An end wall is needed between the electrical bay and the battery in a vineyard tractor's side pod, 240 a year. In mm, x runs outward from the machine's centre plane and z up from the ground. An outer sill (x 680–740, z 985–1,065) and a top rail (x 690–750, z 1,400–1,460) run past unbroken. Welded against the wall are an inner sill and a diagonal (both x 306–346), an inner rail (x 271–311, z 1,490–1,530), a tool lift's post (x 306–326, z 1,010–1,550) and a 4 mm partition at x 535–539. So are the battery's floor (x 346–680, z 992–996), the electrical bay's floor (x 539–680, z 1,010–1,013) and a bracket for the deck (x 400–540, from z 1,532 up). Signal leads pass at x 676–697, z 1,317–1,377, and power leads, laid in from above, at x 674–698, z 1,466–1,510. The leads to the battery and to a wall socket pass at x 568–609, z 1,454–1,495. The deck skin is at z 1,582. The post brings 2 kN and 0.3 kN m in the wall's plane.

The wall mostly joins tubes, so I make it one flat 5 mm S355 plate, laser-cut and welded in. Two notches in its outer edge let the sill and the top rail run through whole.

Metal stays where something is welded on. A 59 mm strip along the inner edge backs the lift post, inner sill and diagonal. Alone it would see 0.3 kN m / 2,900 mm³ = 103 MPa. A 70 mm web stands behind the partition. On either side of it, windows of 125 × 420 and 80 × 420 mm take out about 3.3 kg, and the narrower one lets the leads to the battery and the wall socket through.

The signal leads get a closed slot 33 mm wide. The power leads cross an open shoulder above z 1,464, so they can be laid in from above with their plugs on. The slot is lined with push-on rubber trim for 5 mm plate, 1.5 mm thick over the edge, as the signal leads pass 2 mm from its cut side. The shoulder gets the same trim, as the lowest power lead passes only 2 mm above its cut edge, and would chafe there if it were bare. A 70 mm length, pushed on before the leads go in, runs from the top rail round the corner and up past them, and leaves that lead 0.5 mm clear. The top edge stops at 1,572, 10 mm under the deck skin.

The part in CadQuery (millimetres):

```python
"""Bay bulkhead. Drawn lying flat: x is the machine's x, y is the height above the ground (the machine's z), and z runs through the thickness, from its middle."""

import cadquery as cq

SKIN = 3
POD_IN = 268
RECESS_X = 303
FRAME_Z = 985
BAY_T = 5
OUTER_SILL, TOP_RAIL = (680, FRAME_Z, 60, 80, 3), (690, 1400, 60, 60, 3)  # x, z, width, height, wall
INNER_SILL = (RECESS_X + SKIN, FRAME_Z, 40, 40, 3)
LANE_X, SIGNAL_LANES, POWER_LANES = (666, 699), (1100, 1386), (1464, 1516)  # the harness runs outside the batteries, which lift out past it


def window(u0, u1, v0, v1, radius):
    return (
        cq.Workplane("XY", origin=((u0 + u1) / 2, (v0 + v1) / 2, 0))
        .box(u1 - u0, v1 - v0, BAY_T)
        .edges("|Z")
        .fillet(radius)
    )


sill_top, inner = FRAME_Z + OUTER_SILL[3], INNER_SILL[0]
edge = [(inner, FRAME_Z), (OUTER_SILL[0], FRAME_Z), (OUTER_SILL[0], sill_top), (738, sill_top), (748, TOP_RAIL[1]), TOP_RAIL[:2], (TOP_RAIL[0], POWER_LANES[0]), (LANE_X[0], POWER_LANES[0], 8),
        (LANE_X[0], 1549, 20), (545, 1572, 20), (inner + 14, 1572, 10), (inner, 1530), (POD_IN + SKIN + 1, 1530), (POD_IN + SKIN + 1, 1350), (inner, 1345)]  # u, v and, at round corners, radius

result = cq.Workplane("XY").polyline([c[:2] for c in edge]).close().extrude(BAY_T / 2, both=True)
for u, v, radius in [c for c in edge if len(c) > 2]:
    result = result.edges(cq.selectors.NearestToPointSelector((u, v, 0))).fillet(radius)

# Push-on rubber trim lines the signal leads' slot and the power leads' shoulder
result = (
    result.cut(window(560, 640, 1100, 1520, 30))
    .cut(window(365, 490, 1080, 1500, 30))
    .cut(window(*LANE_X, *SIGNAL_LANES, 8))
)
```
